Design the cylinder housing of a small air actuator, 5,000 a year. Heights are from its lower end.

It stands on a 19.96 mm steel tube. A support ring, 26 mm across, carries it at 3.5 mm, and an O-ring 20 × 1.5 mm seals above that. Two disc springs, 35.5 mm across, press on its floor at 14 mm with 2.7 kN. Fitters turn it on the tube with a spanner.

A piston with a 50 mm seal slides 8 mm, the seal's middle going from 39 down to 31 mm. Its rim's top rests at 43.5 mm. The cover screws on M57 × 1.5 from 63.5 to 77.5 mm, lands at 81.5 mm, and brings an O-ring 50 × 1.5 mm. Its skirt ends at 55 mm.

Two steel G1/4 inserts, 16 mm across and 15 mm long, face sideways 44 mm from the axis, at 20 and 44 mm. The upper feeds the space over the piston, up to 10 bar; the lower vents below it. Surroundings up to 140 °C.

Bosses, a spanner foot, a thread and a cylinder in one piece call for injection moulding, and the heat and steady clamping for glass-filled PPS.

The bore has 0.6° of draft and is 50 mm wide at the middle of the seal's travel. Over that travel its radius changes by only 0.04 mm each way, which the seal follows. The wall grows from 2.5 mm at the lower port to 4.6 mm just below the cover. The thinnest place under pressure is the rim round the cover's O-ring: 1.0 × 26.15 / 1.35 = 19 MPa.

The inserts are moulded into 21 mm bosses and stand 0.2 mm proud, so a fitting bears on steel. From each a 2 mm duct leads inward. The upper one is set 4.5 mm higher than its port and opens clear above the piston's rim.

The foot is a hexagon, 29 mm across flats, with a small pocket in each corner so that the plastic there is not too thick.

The part in build123d (millimetres):

```python
"""Housing."""

from math import radians, tan
from build123d import *

DRAFT = tan(radians(0.6))
EDGE = 0.5
BREAK = 0.3
LEAD_W, LEAD_L = 0.4, 1.2  # the cone that leads an O-ring or a press fit in
STROKE = 8
TUBE_D = 20
WIRE_D, COLLAR_D, COLLAR_H = 2, 26, 2.5
CONE_D = 35.5
HOUSING_Z, FOOT_AF, FOOT_H, CUP_D, CUP_UP = 111, 29, 9, 53.5, 12
SEAM_D, SEAM_Z, SEAM_GAP = 59.5, 166, 0.2
SEAM_BAND = 3
PORT_Z, PORT_PITCH, PORT_X, BOSS_D, BOSS_BLEND = 131, 24, 44, 21, 0.8
PORT_THREAD = 13.16
INSERT_FACE = 15.2
INSERT_PROUD = 0.2
INSERT_D, INSERT_L, INSERT_NECK, INSERT_GROOVE, DUCT_D, DUCT_OFF = 16, 15, 2, (7, 10), 2, 4.5
BORE, WALL, FLOOR_Z, RIM_Z, RIM_D, RIM_H, COVER_THREAD, COVER_THREAD_L = 50, 3, 125, 192.5, 55, 4, 57, 14
CAP_NOSE_D = 15
PISTON_Z = 145.5
PISTON_RIM = 9
STEM_D = 5
THREAD_Z = RIM_Z - RIM_H - COVER_THREAD_L
PORTS = [Location((-PORT_X, 0, PORT_Z - HOUSING_Z + i * PORT_PITCH), (0, 90, 0)) for i in range(2)]
COVER_RING, CAP_RING, TUBE_RING, STEM_RING = [(bore, 1.5, 1.15) for bore in (BORE, CAP_NOSE_D, TUBE_D, STEM_D)]
RING_W = 2  # width of the room in which an O-ring sits


def section(*corners):
    """An upright sketch through corners (r, z), or (r, z, fillet radius)."""
    with BuildSketch(Plane.XZ) as sketch:
        with BuildLine():
            Polyline([c[:2] for c in corners], close=True)
        make_face()
        for r, z, radius in (c for c in corners if len(c) == 3):
            fillet(sketch.vertices().sort_by_distance((r, z, 0))[0], radius)
    return sketch.sketch


def room(ring):
    """The radius of the wall that an O-ring seals against."""
    return ring[0] / 2 + ring[2]


def ring_mouth(ring, z, way):
    """Corners of the cone that leads an O-ring from a face at z into its bore."""
    return [(room(ring) + LEAD_W, z), (room(ring), z + way * LEAD_L)]


def make_ring(bore, d, h):
    with BuildPart() as ring:
        with BuildSketch():
            Circle(d / 2)
            Circle(bore / 2, mode=Mode.SUBTRACT)
        extrude(amount=h)
    return ring.part


def make_port_insert():
    with BuildPart() as insert:
        add(make_ring(PORT_THREAD, INSERT_D, INSERT_L))  # its knurl is drawn plain
        for start, end in ((0, INSERT_NECK), INSERT_GROOVE):
            with Locations((0, 0, start)):
                add(make_ring(INSERT_FACE, BOSS_D, end - start), mode=Mode.SUBTRACT)
    return insert.part


def bore_r(z):
    """The cylinder has its nominal bore at the middle of the piston seal's travel."""
    return BORE / 2 + (z - PISTON_Z - (PISTON_RIM - STROKE) / 2) * DRAFT


def housing_inside():
    floor, rim, ledge = FLOOR_Z - HOUSING_Z, RIM_Z - HOUSING_Z, WIRE_D / 2 + COLLAR_H
    collar, tube, pocket = COLLAR_D / 2 + 0.1, TUBE_D / 2 + 0.1, LEAD_L + RING_W
    with BuildPart() as hollow:  # cores out the root of the lower boss
        revolve(section((CONE_D / 2 + 2.5, 0), (bore_r(HOUSING_Z) - 0.1, 0), (bore_r(RIM_Z) - 0.1, rim), (CONE_D / 2, rim)), Axis.Z)
        with Locations(PORTS[0]):
            Cylinder(INSERT_FACE / 2, 2 * PORT_X, mode=Mode.INTERSECT)
    with BuildPart() as inside:
        revolve(section((0, 0), (collar + ledge * DRAFT, 0), (collar, ledge), *ring_mouth(TUBE_RING, ledge, 1), (room(TUBE_RING), ledge + pocket),
                        (tube + 0.1, ledge + pocket), (tube, floor), (bore_r(FLOOR_Z), floor, 5), (bore_r(RIM_Z - pocket), rim - pocket - EDGE),
                        (room(COVER_RING), rim - pocket), *ring_mouth(COVER_RING, rim, -1)[::-1], (0, rim)), Axis.Z)
        add(hollow.part)
        with BuildSketch(Plane.XY.offset(floor)), PolarLocations(FOOT_AF / 2 - 1.2, 6, 30):
            Circle(1.3)
        extrude(amount=-7.5, taper=1)
    return inside.part


seam, start, rim, r = SEAM_Z - HOUSING_Z - SEAM_GAP, THREAD_Z - HOUSING_Z, RIM_Z - HOUSING_Z, COVER_THREAD / 2
with BuildPart() as housing:
    revolve(section((0, FOOT_H - 3), (CUP_D / 2, CUP_UP, 7), (SEAM_D / 2, seam - SEAM_BAND), (SEAM_D / 2, rim), (0, rim)), Axis.Z)
    with BuildSketch(*[Plane(port).offset(INSERT_PROUD) for port in PORTS]):
        Circle(BOSS_D / 2)
    extrude(amount=PORT_X - WALL, taper=-1)
    fillet(housing.edges(Select.NEW), BOSS_BLEND)
    fillet(housing.edges().group_by(Axis.X)[0], EDGE)
    split(bisect_by=Plane.XY.offset(seam), keep=Keep.BOTTOM)
    revolve(section((0, seam), (r - 0.1, seam), (r - 0.1, start), (r, start), (r, rim - RIM_H - 1), (RIM_D / 2, rim - RIM_H), (RIM_D / 2, rim, BREAK),
                    (0, rim)), Axis.Z)
    with BuildSketch() as foot:
        RegularPolygon(FOOT_AF / 2, 6, major_radius=False, rotation=30)
        fillet(foot.vertices(), 1)
    extrude(amount=CUP_UP)
    add(housing_inside(), mode=Mode.SUBTRACT)
    for port, side in zip(PORTS, (0, -1)):
        with Locations(port):
            add(make_port_insert(), mode=Mode.SUBTRACT)
            Cylinder(PORT_THREAD / 2, 2 * INSERT_L, mode=Mode.SUBTRACT)
        with BuildSketch(Plane(port).offset(INSERT_L)), Locations((side * DUCT_OFF, 0)):
            Circle(DUCT_D / 2)
        extrude(amount=2 * WALL, taper=1, mode=Mode.SUBTRACT)

result = housing.part
```
